A robot's hollow aluminium arm has two openings of 80 × 110 mm in its back, through which the cables enter and leave, and each is closed by one of these covers. Four M5 threads surround each opening on 100 × 130 mm, and in the middle sits either a rubber cable grommet or an M50 conduit elbow with its nut; both need a hole of nominal Ø50 in sheet 3 mm thick and a flat ring of Ø63 round it. The conduit and its cables, under 2 kg, tug at the cover whenever the arm swings, in an oily shop, and the 150 arms a year take 300 covers.

Both fittings want the same hole, so one cover serves both openings. I cut it by laser from 3 mm DC01 sheet, the thickness the fittings grip. Steel is cheap, and at this thickness stiff enough that a tugging conduit of under 2 kg does not matter. It is deburred, because rubber and cables touch the hole's edge, and painted against the oily air.

The middle hole is cut at Ø50.5. The elbow's M50 thread may measure 49.97 mm, and some 0.07 mm of paint a side would close a Ø50 hole to 49.86, so the thread would stick by about 0.1 mm. The Ø50.5 hole still measures 50.36 when painted, which leaves the thread about 0.4 mm of play; the rubber grommet takes up the extra 0.25 mm a side.

The outline is 120 × 150. That lies 20 mm over the arm's wall on every side and puts the screw holes 10 mm from the edges, nearly two hole diameters. The holes are Ø5.5 for M5. The corners have R10, concentric with the screws, so nothing sharp stands out on a moving arm. There are no bends and no threads in it, so a cover is finished once it is cut, deburred and painted.

The part in build123d (millimetres):

```python
"""Port cover."""

import math
from functools import cache
from typing import NamedTuple
from build123d import *

PITCH = {3: 0.5, 4: 0.7, 5: 0.8, 6: 1, 8: 1.25, 10: 1.5, 12: 1.75, 16: 2}
TAP_DRILL = {3: 2.5, 4: 3.3, 5: 4.2, 6: 5, 8: 6.8, 10: 8.5, 12: 10.2, 16: 14}
CLEARANCE = {3: 3.4, 4: 4.5, 5: 5.5, 6: 6.6, 8: 9, 10: 11, 12: 13.5, 16: 17.5}
COUNTERBORE = {4: 8, 5: 9.5, 6: 11, 8: 14, 10: 17.5, 12: 20, 16: 26}
WASHER = {10: (10.5, 20, 2), 12: (13, 24, 2.5)}  # ISO 7089: bore, outside, thickness
LEAD_IN = 0.6  # chamfer of bores and spigots
FLIP = Rot(180, 0, 0)


def grid(dx, dy, x=0, y=0):
    return [(x + i * dx / 2, y + j * dy / 2) for i, j in ((1, 1), (-1, 1), (-1, -1), (1, -1))]


class Holes(NamedTuple):
    """Like holes along the z of a frame, from the face z to the level `to`.
    kind: drill, flat (flat bottom), ream, tap (blind), through (tapped through) or bore (a seat with a lead-in)."""
    kind: str
    d: float
    at: list
    z: float
    to: float
    frame: Location = Location()

    @property
    def depth(self):
        return abs(self.z - self.to)

    def places(self):
        return [self.frame * Pos(x, y, self.z) * (FLIP if self.to > self.z else Location()) for x, y in self.at]

    def from_behind(self):
        return self._replace(z=self.to, to=self.z)

    def threads(self):
        return [{"male": False, "d": self.d, "pitch": PITCH[self.d], "from": p.position, "to": (p * Pos(0, 0, -self.depth)).position} for p in self.places()]


class Bolts(NamedTuple):
    """Socket screws along z: their heads, or the washers under them, bear at `head`, and their thread takes hold at `joint`."""
    size: int
    length: int
    at: list
    head: float
    joint: float
    washer: bool = False

    @property
    def way(self):
        return 1 if self.head > self.joint else -1

    @property
    def lift(self):
        return WASHER[self.size][2] if self.washer else 0

    def clear(self, frame=Location(), to=None):
        return Holes("drill", CLEARANCE[self.size], self.at, self.head, self.joint if to is None else to, frame)

    def seat(self, face, frame=Location()):
        return Holes("flat", WASHER[self.size][1] + 1 if self.washer else COUNTERBORE[self.size], self.at, face, self.head, frame)

    def tapped(self, frame=Location(), through=None):
        end = self.head - self.way * math.ceil(self.length - self.lift + 1.5 * PITCH[self.size])
        return Holes("tap" if through is None else "through", self.size, self.at, self.joint, end if through is None else through, frame)


PORT_COVER = (120, 150)
PORT_SHEET = 3
PORT_SCREWS = Bolts(5, 12, grid(100, 130), PORT_SHEET, 0)
ENTRY_HOLE = 50  # nominal, for the grommet and the M50 elbow
THREAD_PLAY = 0.25  # a side, so that the elbow's thread passes the painted hole


def chamfered(points):
    """The corners of a section, with each third number turned into a chamfer."""
    out = []
    for before, corner, after in zip(points[-1:] + points[:-1], points, points[1:] + points[:1]):
        if len(corner) == 2:
            out.append(corner)
            continue
        for other in (before, after):
            share = corner[2] / math.dist(corner[:2], other[:2])
            out.append(tuple(c + (o - c) * share for c, o in zip(corner[:2], other[:2])))
    return out


def rounded(points):
    """A polygon; a third number is the radius of that corner."""
    flat = [p[:2] for p in points]
    area = sum(a[0] * b[1] - a[1] * b[0] for a, b in zip(flat, flat[1:] + flat[:1]))
    with BuildSketch() as sketch:
        Polygon(*(flat if area > 0 else flat[::-1]), align=None)
        for x, y, radius in (p for p in points if len(p) == 3):
            fillet(sketch.vertices().sort_by_distance((x, y, 0))[0], radius)
    return sketch.sketch


def turned(points):
    return Plane.XZ * rounded(chamfered(points))


@cache
def hole_shape(kind, d, depth):
    """The room that one hole takes, from z = 0 down. Threads are plain, over a tap drill that runs two pitches on."""
    wall = [(d / 2, 0), (d / 2, -depth)]
    if kind == "bore":
        wall = [(d / 2 + LEAD_IN, 0), (d / 2, -LEAD_IN), (d / 2, -depth)]
    if kind == "tap":
        wall += [(TAP_DRILL[d] / 2, -depth), (TAP_DRILL[d] / 2, -depth - 2 * PITCH[d])]
    with BuildPart() as hole:
        revolve(turned([(0, 0), *wall, (0, wall[-1][1])]), Axis.Z)
    return hole.part


def drill(*groups):
    for holes in groups:
        with Locations(*holes.places()):
            add(hole_shape(holes.kind, holes.d, holes.depth), mode=Mode.SUBTRACT)


with BuildPart() as cover:
    with BuildSketch():
        RectangleRounded(*PORT_COVER, 10)
        Circle(ENTRY_HOLE / 2 + THREAD_PLAY, mode=Mode.SUBTRACT)
    extrude(amount=PORT_SHEET)
    drill(PORT_SCREWS.clear())

result = cover.part
```
